Between two bonds a stepper moves the work table of a wire bonder, and this carriage is the moving part of that slide. With x and y from the table's axis and z from the top of its rails, it holds two crossed-roller rails 100 mm long and 8 high, races at x ±39.5 and M3 holes at x ±34, y ±12.5 and ±37.5; a nut with a Ø10.2 body enters its rear face at z 3.5 and is held by its 3.5 mm flange with two M3 screws at x ±8.5, the lead screw's tip comes forward to y 28, and a Ø64 post stands on top at z 15 on three M4 screws on a Ø24 circle. Beside the post, two M3 screws at x 33, y ±22 hold the dog of 2 mm sheet that trips the limit switches. The floor of the plate below lies at z −9, a fixed Ø4 pin at (−20, −36) rises to z −3 and must end the travel 5.5 mm forward and 1.75 mm back, the load is about 4.5 kg with 150 N of thrust, and 150 are made yearly.

Two rails, a nut and a post have to stay true to each other, so one block of 6061 carries all of them, milled with both rail seats in one set-up.

The section is a T. The upper part is 79 mm wide and 15 thick and lies on the rails. The lower part, 61 mm wide, fits between them, so each rail bears against a shoulder as well as a seat, and sideways preload goes straight into the block. It reaches down 7 mm and clears the plate's floor by 2.

The nut's bore is Ø10.5 and 30 mm deep. It ends at y 20, 8 mm beyond the nearest approach of the screw's tip.

The end stop needs no extra piece: the pin runs in a slot in the underside, 4 + 5.5 + 1.75 = 11.25 mm long. It is 6 mm wide, so the pin touches only at the ends and the rails alone guide the slide.

The part in OpenSCAD (millimetres):

```openscad
// Carriage. The top of the rails is at z = 60 here, and -y is forward.

$fn = 96;
eps = 0.01;

PITCH = [[3, 0.5], [4, 0.7]];
SHEET = 2;
STEP_BACK = 4;
REVERSE = 0.25;
OVERRUN = 1.5;  // from each end of the working travel to the stop; the limit switches trip in between
FRONT_END = STEP_BACK + OVERRUN;
REAR_END = REVERSE + OVERRUN;
RAIL_SEAT = 52;
STAGE_STOP = [-20, -36];
RAIL_L = 100;
RAIL_W = 9;
RAIL_H = 8;
RAIL_X = 39.5;
RAIL_HOLES = [-37.5, -12.5, 12.5, 37.5];  // crossed roller guide, size 3 x 100
RAIL_HOLE_X = 5.5;
RAIL_GRIP = 4.8;
CARRIAGE_Z = RAIL_SEAT + RAIL_H;
CARRIAGE_TOP = 75;
POST_FLOOR = CARRIAGE_TOP + 6;
LEAD_Z = 63.5;
LEAD_NUT_HOLE = 8.5;
LEAD_NUT_FLANGE = 3.5;

module rect(u0, u1, v0, v1, radius) {
    translate([u0 + radius, v0 + radius])
        offset(r = radius)
            square([u1 - u0 - 2 * radius, v1 - v0 - 2 * radius]);
}

// Thread for a screw with its head at the origin, pointing down:
// 1.5 pitches past the tip, with the tap drill beyond.
module tapped(d, length) {
    pitch = lookup(d, PITCH);
    thread = length + 1.5 * pitch;
    drill = length + 3.5 * pitch;
    translate([0, 0, -thread]) cylinder(d = d, h = thread);
    translate([0, 0, -drill]) cylinder(d = d - pitch, h = drill);
}

module profile() {
    half = [
        [RAIL_X - RAIL_W, RAIL_SEAT + 1],
        [RAIL_X - RAIL_W, CARRIAGE_Z],
        [RAIL_X, CARRIAGE_Z],
        [RAIL_X, CARRIAGE_TOP]
    ];
    polygon(concat(half, [for (i = [3:-1:0]) [-half[i][0], half[i][1]]]));
}

module carriage() {
    difference() {
        rotate([90, 0, 0])
            linear_extrude(height = RAIL_L, center = true)
                profile();

        // lead screw
        translate([0, RAIL_L / 2 + eps, LEAD_Z])
            rotate([90, 0, 0])
                cylinder(d = 10.5, h = 30 + eps);

        // moving rail screws
        for (side = [-1, 1], y = RAIL_HOLES)
            translate([side * (RAIL_X - RAIL_HOLE_X), y, CARRIAGE_Z - RAIL_GRIP])
                rotate([180, 0, 0])
                    tapped(3, 10);

        // lead nut screws
        for (side = [-1, 1])
            translate([side * LEAD_NUT_HOLE, RAIL_L / 2 + LEAD_NUT_FLANGE, LEAD_Z])
                rotate([-90, 0, 0])
                    tapped(3, 10);

        // post screws
        for (a = [30, 150, 270])
            translate([12 * cos(a), 12 * sin(a), POST_FLOOR])
                tapped(4, 14);

        // dog screws
        for (side = [-1, 1])
            translate([33, side * 22, CARRIAGE_TOP + SHEET])
                tapped(3, 8);

        // the stop pin runs in this slot
        translate([STAGE_STOP[0], STAGE_STOP[1], RAIL_SEAT])
            linear_extrude(height = 6)
                rect(-3, 3, -2 - REAR_END, 2 + FRONT_END, 2.5);
    }
}

carriage();
```
